- Lifts a robot arm above its pedestal. A steel plate with the arm's base lies on top of it.
- Height between the pedestal's deck and the underside of that plate: 95.95 mm.
- Datum: its own middle. Four M10 screws run from the plate down into the deck at x ±100, y −105 and +95.
- Two vertical 12 mm pins, at (−113.7, −113.7) and (113.7, 113.7), stand in the deck and pass up into the plate. The piece must take its position from them.
- The deck leaves 285 mm to the front (−y) and 275 mm to the back.
- The arm tilts it with up to about 750 N m.
- One for each robot cell, ten cells a year.

Only the edge of this piece does any work, so it is a square tube: 252 mm outside with a 6 mm wall. It weighs 1.5 kg; a solid aluminium block of that outline would weigh 16.

The tube needs no holes. The four screws pass through its inside, and the pins stand in two opposite inner corners. These have a 6 mm radius, the same as the pins, and 0.3 mm of play. An extruded tube cannot keep to that: at this width it varies by a millimetre or more, so a narrow one would not go over the pins, and 252 mm is not a stock size. This one is therefore milled from 100 mm aluminium plate, with its inside 240 to 240.2 mm wide. The inner corners take a 10 mm cutter, which goes in 48 mm from each end, since 96 mm from one end would let it bend and chatter.

The tilt gives 750 N m / 473 cm³ = 1.6 MPa in the wall. The screws' clamping force loads it more, and aluminium 6061-T6 carries that easily.

Both ends are milled, to 95.95 mm. They must be parallel within 0.05 mm, since any error tilts the arm: the 0.3 mm that a saw can leave across 252 mm would move the tool by about 1 mm at a reach of 950 mm. It is powder coated, with its seats masked.

The part in build123d (millimetres):

```python
"""Riser. The origin is the middle of its underside, and z points up."""

import math
from types import SimpleNamespace as Sizes
from build123d import *

X = Vector(1, 0, 0)
Y = Vector(0, 1, 0)
FINE = {14: 1}  # the fine thread of a socket
PITCH = {2: 0.4, 2.5: 0.45, 3: 0.5, 4: 0.7, 5: 0.8, 6: 1, 8: 1.25, 10: 1.5, 12: 1.75, 16: 2, **FINE}
CLEAR = {2: 2.4, 2.5: 2.9, 3: 3.4, 4: 4.5, 5: 5.5, 6: 6.6, 8: 9, 10: 11, 12: 13}
LEAD_IN = 0.5  # chamfer of seats and spigots
DECK_HEIGHT, DECK_PLATE = 675, 19.05  # top of the pedestals, and the steel plate that they and the mounts are cut from
ROUND_PORT = 126


def along(x, z0, z1, half, across, deep):
    return (x, z0, x, z1, half, across, deep)


def upward(z, x0, x1, half, across, deep):
    return (x0, z, x1, z, half, across, deep)


def box(x0, z0, x1, z1, r=0):
    return [(x0, z0, r), (x1, z0, r), (x1, z1, r), (x0, z1, r)]


ARM_B = Sizes(
    name="B", at=(647, 995, 790), yaw=180, lean=0, pitch=4, wall=7.5, base_wall=22, big="32", paint="#f1f0ea", base_paint="#f1f0ea", wrist_paint="#1c1d20",
    seam=198, shoulder=(30, 395), upper=445, offset=20, fore=430, elbow_seam=102, barrel=74,
    ranges=[(-170, 170), (-100, 135), (-226, 63), (-270, 270), (-120, 120), (-360, 360)], speeds=[285, 250, 300, 380, 380, 600], ratios=[100, 100, 100, 50, 80, 50],
    tower=[upward(-6, -90, 90, 90, 80, 84), upward(40, -94, 94, 93, 84, 88), upward(130, -102, 102, 102, 94, 98), upward(204, -108, 108, 108, 104, 106)],
    foot=Sizes(half=102, high=23, top=18, bolts=85), rear=Sizes(x=-160, half=72, outline=[(-166, -7, 0), (-20, -7, 0), (-20, 193, 9), (-125, 193, 60), (-166, 176, 0)], port_z=87, port=ROUND_PORT),
    base_covers=[], loops=(40, 38, 25), run_y=54, arm_web=None, forearm_web=None, forearm_marks=[(152, -42, 39), (268, -34.5, 46)], elbow_marks=[(88, -46.5, 34)], forearm_plugs=[], hand_port=None,
    stop_r=123, stop_lug=[(90, 192, 0), (127, 192, 0), (126, 216, 5), (90, 248, 0)], hump=[(-200, 240), (-70, 260), (52, 260), (200, 228)],
    turret=[upward(192, -109, 109, 109, 105, 107), (-105, 238, 98, 230, 112, 84, 84), (-97, 288, 81, 264, 118, 52, 50), (-82, 345, 85, 315, 122, 38, 32), (-42, 420, 102, 370, 122, 30, 28)],
    turret_lugs=[(box(-34, 216, 18, 242, 12), 116)], lug_holes=([(-21, 229), (5, 229)], 6),
    turret_covers=[Sizes(name="shoulder cover", m=4, pad=None, seats=[
        ([(-140, 400, 0), (-50, 333, 45), (95, 333, 45), (150, 400, 0), (150, 500, 0), (-140, 500, 0)], 97, [(28, 457), (87, 372), (-50, 368)])])],
    arm=[(16, -75, -16, 75, 74, 2, 6), (62, -57, 50, 88, 74, 10, 12), along(130, -40, 93, 74, 24, 22), along(165, -37, 92, 76, 26, 24), along(228, -38, 88, 103, 20, 26),
         along(275, -42, 85, 103, 15, 26), along(370, -56, 76, 103, 15, 26), (453, -68, 437, 68, 103, 15, 26)],
    arm_root=[(232, -120), (232, -55), (320, -10), (320, 15), (236, 96), (236, 140)], motor_3=10, belt_3=500,
    arm_covers=[Sizes(name="elbow cover", m=4, pad=None, seats=[
        ([(190, -130, 0), (540, -130, 0), (540, 140, 0), (322, 140, 0), (218, 10, 150)], 80, [(226, -28), (294, 73), (438, -57), (440, 59)])],
        drive_seats=[(box(150, -130, 208, 140), 58, [(161, -27), (161, 82)]), (box(196, -130, 540, 140), 80, [(250, -30), (294, 73), (438, -57), (440, 59)])])],
    elbow=[(-62, -56, 55), (108, -45, 0), (108, 72, 0), (-62, 66, 58)],
    forearm=[along(97, -46, 72, 52, 15, 15), along(200, -39, 73, 53, 15, 17), along(290, -33, 72, 66, 13, 18), along(330, -31, 71, 67, 12, 18), along(370, -30, 70, 67, 12, 18),
             along(400, -29, 69, 67, 12, 18), along(430, -28, 68, 67, 12, 18)],
    fitting=(297, 75),
    forearm_covers=[Sizes(name="wrist cover", m=3, pad=None, seats=[(box(279, -60, 500, 100), 48, [(293, 64), (293, -25), (459, 47), (459, -7)])])],
)
PEDESTAL = Sizes(width=790, depth=560, top=DECK_HEIGHT, bottom=122, deck=DECK_PLATE, leg=45, corner=13, band=76.2, band_thick=15.88, shows=58, skin=1.52, side=1.9, grid=100)
RISER = Sizes(at=(647, 975), width=252, wall=6, corner=12, top=DECK_PLATE, pin=12, pin_length=120, play=0.3)  # pins in two of its corners


def rounded(corners):
    """The face in the x-y plane inside corners (x, y, radius)."""
    points, ends = [Vector(c[0], c[1]) for c in corners], []
    for k, p in enumerate(points):
        u, v = (points[k - 1] - p).normalized(), (points[(k + 1) % len(points)] - p).normalized()
        r, half = corners[k][2] if len(corners[k]) > 2 else 0, math.radians(u.get_angle(v)) / 2
        ends.append((p + u * (r / math.tan(half)), p + (u + v).normalized() * (r / math.sin(half) - r), p + v * (r / math.tan(half))) if r else (p, None, p))
    edges = []
    for (a, middle, b), after in zip(ends, ends[1:] + ends[:1]):
        edges += [Edge.make_three_point_arc(a, middle, b)] if middle is not None else []
        edges += [Edge.make_line(b, after[0])] if (b - after[0]).length > 1e-6 else []
    face = Face(Wire(edges))
    return face if face.normal_at().Z > 0 else -face


def prism(corners, y0, y1, edge=0):
    """An outline in the x-z plane, drawn out from y0 to y1."""
    solid = Solid.extrude(Pos(0, y0, 0) * (Plane.XZ * rounded(corners)), (0, y1 - y0, 0))
    return solid.fillet(edge, [e for k in (0, -1) for e in solid.faces().sort_by(Axis.Y)[k].edges()]) if edge else solid


def rod(d, start, end):
    start, end = Vector(start), Vector(end)
    return Solid.make_cylinder(d / 2, (end - start).length, Plane(start, z_dir=end - start))


def slab(way, level, depth=600):
    """All that lies beyond level, in the direction way."""
    return Plane(way * level, z_dir=way).location * Solid.make_box(1400, 1400, depth, Plane((-700, -700, 0)))


def spun(profile):
    """The solid of a profile of (diameter, z), turned about z."""
    return Solid.revolve(Face(Wire.make_polygon([(d / 2, 0, z) for d, z in profile])), 360, Axis.Z)


def tap_depth(cut):
    return cut.depth + 2 * PITCH[cut.d] * (cut.kind == "thread")


def tap_drill_depth(cut):
    return tap_depth(cut) + 2 * PITCH[cut.d]


def removed(cut):
    """The room that a feature leaves."""
    kind, way, at, d, depth = cut
    if kind == "face":
        return slab(way, at.dot(way))
    if kind in ("seat", "cover"):
        return prism(d, at.Y, at.Y + 90 * way.Y)
    place = Plane(at, x_dir=Y if abs(way.X) > 0.5 else X, z_dir=way).location
    if kind == "groove":
        with BuildSketch() as groove:
            SlotArc(Edge.make_circle(d[0], start_angle=d[2] / 2, end_angle=360 - d[2] / 2), d[1])
        return place * Solid.extrude(groove.face(), (0, 0, -depth))
    if kind == "keyway":
        return place * Rot(0, 0, 90 * abs(way.Z)) * Solid.extrude(rounded(box(-d[0] / 2, -d[1] / 2, d[0] / 2, d[1] / 2, d[0] / 2)), (0, 0, -depth))
    if kind == "flat":
        return place * Solid.extrude(rounded(box(-20, -d / 2, 20, d / 2)), (0, 0, 5))
    if kind == "back":
        return rod(d[0], at - way * depth, at)
    if kind == "fit":
        return place * spun([(0, 1), (d + 2 * LEAD_IN + 2, 1), (d, -LEAD_IN), (d, -depth), (0, -depth)])
    if kind in ("tap", "thread"):
        return place * spun([(0, 0), (d, 0), (d, -tap_depth(cut)), (d - PITCH[d], -tap_depth(cut)), (d - PITCH[d], -tap_drill_depth(cut)), (0, -tap_drill_depth(cut))])
    if kind == "sink":
        return place * spun([(0, 0), (2.24 * d, 0), (CLEAR[d], (CLEAR[d] - 2.24 * d) / 2), (CLEAR[d], -depth), (0, -depth)])
    return rod(d, at - way * depth, at)


def machined(cuts):
    return [removed(cut) for cut in cuts]


def rectangle(width, depth, r=0):
    return box(-width / 2, -depth / 2, width / 2, depth / 2, r)


RISER_LENGTH = ARM_B.at[2] - PEDESTAL.top - RISER.top
outline = rectangle(RISER.width, RISER.width, RISER.corner)
thick = RISER_LENGTH
cuts = ()
windows = [rectangle(RISER.width - 2 * RISER.wall, RISER.width - 2 * RISER.wall, RISER.corner - RISER.wall)]  # milled from plate, 0 to +0.2 wide, to go over the pins

with BuildPart() as part:
    with BuildSketch() as flat:
        add(rounded(outline))
        for window in windows:
            add(rounded(window), mode=Mode.SUBTRACT)
    extrude(flat.sketch, thick)
    if cuts:
        add(machined(cuts), mode=Mode.SUBTRACT)

result = part.part
```
